This ring closes the magnetic circuit round the outside of a small outrunner motor and carries its magnets. Heights are from the motor's mounting face. An aluminium cap's skirt, 26.05 mm h7 before anodising, enters the ring from 20.8 to 26 mm and must be driven by it without slipping; the cap's rim above is 28 mm across. Fourteen magnets, 4.4 mm wide, about 1.7 mm thick and 12 mm long, are glued inside from 10 to 22 mm, on a 26 mm circle.

The fixed base ends at 5 mm, the leads leave below 4.8 mm, and the winding reaches down to 7.3 mm. The motor turns at up to 8,700 rpm with 0.15 N m, outdoors from -10 to 40 °C, and must change speed quickly. We need 18,000 a year.

The ring must conduct flux, so it is mild steel, bored and turned from tube in one chucking and then plated black. It runs from 6 to 26 mm. That covers the winding, clears the base by 1 mm and meets the cap's rim.

The bore is 26 mm H7. Bare, it is 0.008 to 0.050 mm tight on the skirt. Cooling from 20 to -10 °C takes away about 0.009 mm, so the loosest pair depends on the coatings and needs a test. A 0.3 mm chamfer at the upper mouth leads the skirt in.

The outside is 28 mm, flush with the cap, which leaves a 1 mm wall. Half a magnet's width at about 1.1 T would need 2.4 T in that wall, so it saturates and some flux leaks out. I accept this: a 2 mm wall would double the ring's 13 g at the rotor's rim and slow its response.

CAD program (build123d, mm):

```python
"""Flux ring."""

from build123d import *

MOTOR_D = 28
RING_BORE = 26
RING_Z = 6
RING_TOP = 26
EDGE = 0.3


def figure(points, plane=Plane.XZ, corner=0):
    """A closed outline on a plane; on XZ it is the half section (radius, z) of a round piece."""
    area = sum(a[0] * b[1] - a[1] * b[0] for a, b in zip(points, [*points[1:], points[0]]))
    with BuildSketch(plane) as sketch:
        Polygon(*(points if area > 0 else points[::-1]), align=None)
        if corner:
            fillet(sketch.vertices(), corner)
    return sketch.sketch


bore, out = RING_BORE / 2, MOTOR_D / 2
with BuildPart() as ring:
    revolve(figure([(bore, RING_Z), (out, RING_Z), (out, RING_TOP), (bore + EDGE, RING_TOP), (bore, RING_TOP - EDGE)]), Axis.Z)

result = ring.part
```
